We need the piece that ties a folding rack's two swinging arms to a timber-stud wall; each rack has one low and one high, so 4,000 a year. Measure from the wall face, the bracket's middle and the pivot height. The arms turn on M16 bolts 45 mm off the wall, and their bearings' outer faces are 1,327 mm apart. Each side has a gas spring on an M8 stud, working 23 mm further out than the pivot and 52 mm below it. It pushes with up to 875 N at a 57 mm lever. Folded, its other end sits 8 mm out from and 189 mm above the pivot, and the 245 mm spring must go on there uncompressed. Studs are at 203 and 610 mm either side of the middle, or at the middle and 610 mm, give or take 5 mm. Rubber buffers 19 mm high, at 578 mm each side, must stop the uprights 27 mm from the wall. A user adds up to 460 N of outward pull. Dry indoor use.

The buffers settle the thickness: 27 − 19 = 8 mm. One 63 mm strap of S235 plate, laser cut with both ends bent out as ears, then gives wall plate and pivots in one piece without welding. The inside bend radius is 10 mm, and the 16.5 mm pivot holes lie well clear of it.

Each ear runs down into a lug for the spring. The lug's hole is a 9 mm slot with 10 mm of travel, forward and down at 30°. At its far end the spring measures 247 mm, so it goes on at its free length. When the arms come down, the spring pushes the stud back to its seat.

Five slots of 22 × 9 mm serve both stud spacings and let an 8 mm lag screw shift 7 mm either way. The spring's torque pries on the outer screw over half the strap: 875 × 57 / 31.5 = 1.6 kN. The user's 460 N brings this to 2.0 kN, so long screws are needed. Powder coat finishes it.

The model, in CadQuery:

```python
"""Wall bracket. The wall is z = 0."""

import math
import cadquery as cq

INCH = 25.4
PLATE, HEAVY, LIGHT = 8, 10, 6  # steel plate
BEND_R = {LIGHT: 8, PLATE: 10, HEAVY: 16}  # inside radius of a bend in each
TUBE = 75  # the stock size next to 3 inch tube
POST_X = 578
PIVOT_HOLE = 16.5  # a close fit on the M16 bolts of the pivots
STRAP_W = 63
JOG = 36
SPACER_FLANGE = 2
PIVOT_OUT = 45  # pivot from the wall; the ear is short, so that the folded arms stop 2.4 degrees before dead centre
LUG_OUT, LUG_DOWN, LUG_R = 23, 52, 13  # the spring's stud, from the pivot; set low, to balance the rack
LUG_HOLE, LUG_TRAVEL, LUG_ANGLE = 9, 10, 30  # its fitting slot runs forward and down from there
STUD_PITCH = 16 * INCH  # wall studs at 16 or 24 inch centres
LAG_X = [n * STUD_PITCH for n in (-1.5, -0.5, 0.5, 1.5)]
LAG_SLOT = (22, 9)
POST_OUT = POST_X + TUBE / 2
ARM_IN = POST_OUT + SPACER_FLANGE + JOG
ARM_OUT = ARM_IN + PLATE
EAR_IN = ARM_OUT + SPACER_FLANGE
EAR_OUT = EAR_IN + PLATE


def direction(angle):
    """The unit vector at an angle in radians."""
    return cq.Vector(math.cos(angle), math.sin(angle))


def ear_outline():
    """An ear with its spring lug: x out from the wall, y up."""
    pivot, seat, r = cq.Vector(PIVOT_OUT, 0), cq.Vector(PIVOT_OUT + LUG_OUT, -LUG_DOWN), STRAP_W / 2
    lug = seat + direction(math.radians(-LUG_ANGLE)) * LUG_TRAVEL
    way = lug - pivot
    angle, lean = math.atan2(way.y, way.x), math.acos((r - LUG_R) / way.Length)
    front, rear = direction(angle + lean), direction(angle - lean)
    start = pivot + rear * r
    return (
        cq.Sketch()
        .push([(PIVOT_OUT / 2, 0)])
        .rect(PIVOT_OUT, STRAP_W)
        .reset()
        .polygon([start, lug + rear * LUG_R, lug + front * LUG_R, pivot + front * r, start])
        .push([pivot])
        .circle(r)
        .circle(PIVOT_HOLE / 2, mode="s")
        .reset()
        .push([lug])
        .circle(LUG_R)
        .reset()
        .push([(seat + lug) * 0.5])
        .slot(LUG_TRAVEL, LUG_HOLE, angle=-LUG_ANGLE, mode="s")
        .reset()
        .clean()
    )


reach, r = PIVOT_OUT + LUG_OUT + LUG_TRAVEL + LUG_R, BEND_R[PLATE]
inside = (
    cq.Workplane("XY", origin=(0, 0, PLATE))
    .box(2 * EAR_IN, 4 * STRAP_W, reach, centered=(True, True, False))
    .edges("|Y and <Z")
    .fillet(r)
)
ears = cq.Workplane("ZY").placeSketch(ear_outline()).extrude(EAR_OUT, both=True)
lag_slots = (
    cq.Workplane("XY")
    .pushPoints([(x, 0) for x in [0, *LAG_X]])
    .slot2D(*LAG_SLOT)
    .extrude(PLATE)
)
bracket = (
    cq.Workplane("XY")
    .box(2 * EAR_OUT, 4 * STRAP_W, reach, centered=(True, True, False))
    .edges("|Y and <Z")
    .fillet(r + PLATE)
    .cut(inside)
    .intersect(ears)
    .cut(lag_slots)
)

result = bracket
```
